We need the lid for a drone's battery cartridge; it also has to lock the cartridge in its bay. Datum: floor under the aircraft's centre, y forward, z up.

The polypropylene case below is 32.8 mm wide, runs from y = 21.5 to about -62, and has 0.8 mm walls ending at z = 25.6. The lid must be joined to it for good, without screws. Two 1 mm bulkheads cross the case at y = 15.9 and -49.3, level with its rim. Two sockets also reach up to the rim and need room: one for the contact blades, 11.6 mm wide at x = 0 behind the front wall, and one for a USB plug, 7.6 mm wide at x = 9 behind the tail wall. The foam over the cell needs a ceiling at z = 26.0 between the bulkheads.

The bay's roof is at z = 27. At the tail the cartridge passes under the edge of the hull's rear wall, also at z = 27, whose inner face is at y = -60.9; just inside it there is room up to z = 28.3. The lock must hold behind that wall and come free with a fingernail from outside. The case has an opening for it, 6.2 mm wide at x = 0 and open down to z = 20.7. Expect thousands of openings. 200,000 a year.

A latch cut from the lid itself costs no extra part. Polypropylene suits it, because it stands repeated bending and welds to the case.

The plate is 1.2 mm thick, thinned to 0.8 mm over the cell. The catch is a tongue 9 mm wide and 10.3 mm long, with a hook that stands 1 mm above the wall's edge. Bending it down 1 mm strains the root by 1.5 × 1.2 × 1 / 10.3² = 1.7% and takes about 4.6 N. The hook slopes toward the front. A web hangs from the tip and ends in a small ledge for the nail. The floor of the case's opening, 1.7 mm under the ledge, is meant to stop it before it bends too far, but the case's wall alone is too thin for that. With the tip 1.4 mm down, the tongue's end slopes by 1.5 × 1.4 / 10.3 = 0.2 and swings the ledge's lower edge, 3.8 mm below the tongue's middle, forward by 0.2 × 3.8 = 0.8 mm; it overlaps the wall by only 0.7 mm and would drop past it. Before lid and case are made, the case must therefore gain two ribs inside the tail wall, 0.8 mm thick at x = ±2, that reach 1 mm further inward and run from z = 20.7 down to the case's bottom. Their tops lengthen the floor, and the ledge lands on them 0.7 + 1 − 0.8 = 0.9 mm from their inner ends. No shelf may join the ribs, since it would lock the case on its mould.

For the ultrasonic weld, a rib 1.2 mm deep enters the case. Its tip goes in freely; the band above is 0.2 mm too wide on each side and melts. The front edge is chamfered to find the bay.

CAD program (CadQuery, mm):

```python
"""Battery lid. Welded onto the case, which it closes over the cell. Its catch hooks behind the hull's tail wall, with 0.5 to spare; a fingernail on the ledge frees it."""

import math
import cadquery as cq

THIN = 0.8  # wall of the case, and of the lid over the cell
PIN_DRAFT = 0.6
SHUT_OFF = 3  # the flanks of the catch's web and ledge lean so far, since the mould's halves shut along them
PLAY = 0.1
FRAME_Z = 27
PACK_FRONT = 21.5
PACK_TOP = 25.6
PACK_HALF = 16.4
PACK_TAIL = -62.2
PACK_CORNER_Y = -60.4
PACK_LEAD = 1
LID_T, TONGUE_H, WELD_H, WELD_FIT = 1.2, 1.2, 0.6, 0.2
POCKET = (-48.8, 15.4)
BULKHEAD_T = 1
CATCH_W = 9
CATCH_ROOT = -50
CATCH_TIP = -60.3
CATCH_H = 1
NAIL_W = 6
NAIL_Z = 22.4
PACK_ROOF = PACK_TOP + LID_T - THIN
CONTACT_W = 10
USB_X = 9


def tan(degrees):
    return math.tan(math.radians(degrees))


def block(x0, x1, y0, y1, z0, z1):
    return cq.Workplane().box(x1 - x0, y1 - y0, z1 - z0, centered=False).translate((x0, y0, z0))


def along_x(profile, half):
    """A profile of (y, z) drawn along x, to both sides."""
    return cq.Workplane("YZ").polyline(profile).close().extrude(half, both=True)


def pack(inset=0):
    """The pack's outline, moved inward."""
    slope = (PACK_CORNER_Y - PACK_TAIL + 0.4) / PACK_HALF
    half = PACK_HALF - inset
    front = PACK_FRONT - inset
    tail = PACK_TAIL - 0.4 + inset * math.hypot(1, slope)
    corner = tail + half * slope
    points = [(half, front), (half, corner), (0, tail), (-half, corner), (-half, front), (half, front)]
    return (
        cq.Sketch()
        .polygon(points)
        .vertices("not <Y")
        .fillet(max(1.2 - inset, 0.36))
        .reset()
        .vertices("<Y")
        .fillet(70 - inset)
        .reset()
    )


def bulkhead_gaps(play):
    """Room in the tongue for the two walls that close the cell's pocket."""
    top = BULKHEAD_T / 2 + play
    foot = top + 2 * tan(PIN_DRAFT)
    gaps = cq.Workplane()
    for y in (POCKET[0] - BULKHEAD_T / 2, POCKET[1] + BULKHEAD_T / 2):
        profile = [(y - top, PACK_TOP), (y + top, PACK_TOP), (y + foot, PACK_TOP - 2), (y - foot, PACK_TOP - 2)]
        gaps = gaps.add(along_x(profile, PACK_HALF))
    return gaps.combine()


def lid_hollow():
    """The lid is thinner over the cell."""
    half = PACK_HALF - 2 * THIN - 2 * PLAY
    return block(-half, half, *POCKET, PACK_TOP, PACK_ROOF).edges("|Z").fillet(1)


def lid_tongue():
    """A shear joint for the ultrasonic weld: the tip enters the case with play, and the band above it is WELD_FIT too wide and melts."""
    rows = [(THIN - WELD_FIT, PACK_TOP), (THIN - WELD_FIT, PACK_TOP - WELD_H), (THIN + PLAY, PACK_TOP - WELD_H - 0.2), (THIN + PLAY, PACK_TOP - TONGUE_H)]
    inside = cq.Workplane("XY", origin=(0, 0, PACK_TOP)).placeSketch(pack(2 * THIN + PLAY)).extrude(-2)
    return (
        cq.Workplane()
        .placeSketch(*[pack(depth).moved(cq.Location((0, 0, z))) for depth, z in rows])
        .loft(ruled=True)
        .cut(inside)
        .cut(block(-CONTACT_W / 2 - 1, CONTACT_W / 2 + 1, POCKET[1], 30, 20, 30))
        .cut(block(-CATCH_W / 2 - THIN, USB_X + 4.2, -70, PACK_TAIL + 6, 20, 30))
        .cut(bulkhead_gaps(2 * PLAY))
    )


def nail_taper(z):
    """The width of the catch's web and ledge, which narrow from the lid down to z."""
    wide = NAIL_W / 2
    narrow = wide - (PACK_TOP - z) * tan(SHUT_OFF)
    return cq.Workplane("XZ").polyline([(wide, PACK_TOP), (narrow, z), (-narrow, z), (-wide, PACK_TOP)]).close().extrude(80)


top = PACK_TOP + LID_T
half = CATCH_W / 2
edge = PACK_TAIL + 0.4

lead_in = along_x([(PACK_FRONT, top - 0.7), (PACK_FRONT - 2 * PACK_LEAD, top), (PACK_FRONT, top)], 20)
slot = block(-half - THIN, half + THIN, -70, CATCH_ROOT, 20, 30).cut(block(-half, half, CATCH_TIP, 0, 20, 30))
hook = along_x([(CATCH_TIP, top), (CATCH_TIP, FRAME_Z + CATCH_H), (CATCH_TIP + 0.8, FRAME_Z + CATCH_H), (CATCH_TIP + 3.2, top)], half)
ledge = (
    along_x([(CATCH_TIP, PACK_TOP), (CATCH_TIP, NAIL_Z + 1), (edge, NAIL_Z + 1), (edge, NAIL_Z), (CATCH_TIP + 1.2, NAIL_Z), (CATCH_TIP + 1.4, PACK_TOP)], NAIL_W)
    .faces("<Y")
    .edges(">Z")
    .fillet(0.3)
    .intersect(nail_taper(NAIL_Z))
)

result = (
    cq.Workplane("XY", origin=(0, 0, PACK_TOP))
    .placeSketch(pack())
    .extrude(LID_T)
    .union(lid_tongue())
    .cut(lid_hollow())
    .cut(lead_in)
    .cut(slot)
    .union(hook)
    .union(ledge)
)
```
